Insulation for the top of an oven chamber that runs at up to 300 °C. The cabinet's top panel above it has to stay below 70 °C with the chamber at 250.

The chamber's roof is a flat steel sheet 522 mm wide. Lengthwise, the space runs 526 mm from the cabinet's front sheet to a steel sheet behind the chamber. Other insulation stands against both long sides, and steel bands are pulled tight round the whole pack. The top panel is 113 mm above the roof; please leave at least 40 mm of that open, because cooling air flows through there. Under the panel, a steel channel 22.5 mm deep runs lengthwise above the right edge of the insulation. A 10 mm steel tube rises through the insulation on the centre line, 210 mm from the front end. 1,500 a year.

The open 40 mm allows up to 73 mm of insulation, but under the steel channel only 113 − 22.5 − 40 = 50.5 mm. Taking 0.08 W/m·K for ceramic fibre board and 10 W/m²·K at the panel, 50 mm gives 25 + 225 × 0.1/0.725 = 56 °C even without the cooling air. At 25 mm it would be about 80 °C. So I take 50 mm, which leaves 63 mm for the air, and 40.5 mm under the channel. That is in a cold oven. The steel chamber is 530 mm high and held at its foot, so at 300 °C its roof rises by 530 × 0.000017 × 280 = 2.5 mm and lifts the board with it. Then only 38 mm stay open under the channel, 2 mm too few. The channel must therefore be made 20 mm deep, which leaves 113 − 20 − 50 − 2.5 = 40.5 mm in the hot oven.

Board suits this place better than a soft blanket: it keeps its thickness under the steel bands and its edges stay square against the insulation at the sides. It also stands far more than 300 °C. Its dust is the drawback: ordinary refractory ceramic fibre can cause cancer when breathed in. So the board must be of alkaline earth silicate fibre, which the lungs clear much faster, and it is sawn and drilled under dust extraction.

The piece is one plain slab, 522 × 526 × 50 mm, sawn on all sides, so there is no joint over the roof for hot air to find. One 10 mm hole is drilled for the tube, without clearance, so that the board closes round it.

CAD program (FreeCAD, mm):

```python
"""Roof wool. The origin is the middle of its underside; the front end is at -Y, and Z points up."""

import FreeCAD as App
import Part
from FreeCAD import Vector

T = 1
FRONT_Y = -67
DOOR_T = 49
DOOR_BACK = FRONT_Y + DOOR_T
CHAMBER_W = 520
CHAMBER_D = 440
BAFFLE_Y = DOOR_BACK + T + CHAMBER_D
STANDOFF = 51
LINER_Y = BAFFLE_Y + T + STANDOFF
RETAINER_Y = LINER_Y + T + STANDOFF
WOOL = 50
WOOL_Y = (RETAINER_Y + T) / 2
WOOL_L = RETAINER_Y - T
PORT_Y = 211
TEST_D = 10

w = CHAMBER_W + 2 * T
h = WOOL_L
t = WOOL
d = TEST_D

wool = Part.makeBox(w, h, t, Vector(-w / 2, -h / 2, 0))
hole = Part.makeCylinder(d / 2, t + 2, Vector(0, PORT_Y - WOOL_Y, -1))

result = wool.cut(hole)
Part.show(result)
```
